At the tail of a dump body, each 10 mm side plate ends in a free sloping edge 597 mm long. Ore sliding out pushes it outward; take 20 kN at mid-length. Stiffen that edge from the outside.

Set the datum at the edge's top corner and measure along the edge. A rail along the top of the side ends at this corner. Its end face leans away from the square to the sloping edge by 34.5°, toward the far end. At 597 mm the plate meets a casting, whose seam leans back toward the corner by 42° from the square. Keep clear of both. The truck works outdoors in dust and rain. We build 300 a year, two to a truck.

A closed section stiffens a plate edge without holding ore or water once its ends are shut, and stock box needs only two saw cuts and two end plates. I take S355 box, 100 x 80 x 8 mm, with the 100 mm face against the plate and 80 mm standing out.

Treated as a beam over its 500 mm length, it sees 20 kN x 500 / 4 = 2.5 kN·m. Its section modulus for outward bending is about 57 000 mm³, so the stress is about 44 MPa.

The ends follow the neighbours. The upper cut is at 30°, which leaves between 2 and 11 mm to the top rail. The lower cut is at 45° and stays 4 to 10 mm off the casting's seam. The rail thus supports nearly all of the edge, about 579 mm along its outer side, and can be welded to the side plate alone.

Open ends would let in rain and fines, which rust the box from inside. So a 6 mm plate shuts each end, 93 x 63 mm in the upper and 112 x 63 mm in the lower, with corners rounded to 4 mm. The plates sit 5 mm inside the cuts, clear of the neighbours, and are welded all round before the rail goes on the side. The welds fill the rest of the bore, and are drawn as one with the plates.

The part in FreeCAD (millimetres):

```python
"""End rail.

z runs along the sloping edge, away from its top corner, and x from the edge into the plate.
The origin is on the rail's middle line: 42 mm along from the corner, 50 mm in from the edge and 40 mm out from the plate's face.
"""

import math
import FreeCAD as App
import Part
from FreeCAD import Vector


def corner_radius(wall):
    """Of a hollow section, outside."""
    return min(1.5 * wall, 55)


def rounded_bar(w, h, radius, z, length):
    """A bar along z from height z, centred on the z axis, with its long edges rounded."""
    bar = Part.makeBox(w, h, length, Vector(-w / 2, -h / 2, z))
    long_edges = [e for e in bar.Edges if e.BoundBox.ZLength > length / 2]
    return bar.makeFillet(radius, long_edges)


END_RAIL = (100, 80, 8)  # width, height, wall
PLATE_T, PLATE_IN = 6, 5  # the end plates, and how far inside the cuts they sit
width, height, wall = END_RAIL
length = 500
mitres = (30, -45)

over = 2 * width
radius = corner_radius(wall)
outside = rounded_bar(width, height, radius, -over, length + 2 * over)
inside = rounded_bar(width - 2 * wall, height - 2 * wall, radius - wall, -over, length + 2 * over)
tube = outside.cut(inside)

# The side view between the two mitre cuts, wider than the rail
low, high = [width * math.tan(math.radians(angle)) for angle in mitres]
side = Part.makePolygon([
    Vector(-width, -height, -low),
    Vector(width, -height, low),
    Vector(width, -height, length + high),
    Vector(-width, -height, length - high),
    Vector(-width, -height, -low),
])
part = tube.common(Part.Face(side).extrude(Vector(0, 2 * height, 0)))

# A plate shuts each end; it is drawn as one with its weld, which runs 3 into the box's walls
plates = []
for z, angle, way in zip((0, length), mitres, (1, -1)):
    lean = math.cos(math.radians(angle))
    plate_w = (width - 2 * wall + 6) / lean
    plate_h = height - 2 * wall + 6
    plate = Part.makeBox(plate_w, plate_h, PLATE_T, Vector(-plate_w / 2, -plate_h / 2, -PLATE_T / 2))
    place = App.Placement(
        Vector(0, 0, z + way * (PLATE_IN + PLATE_T / 2) / lean),
        App.Rotation(Vector(0, 1, 0), -angle),
    )
    plates.append(plate.transformed(place.toMatrix()))

result = part.multiFuse(plates).removeSplitter()
Part.show(result)
```
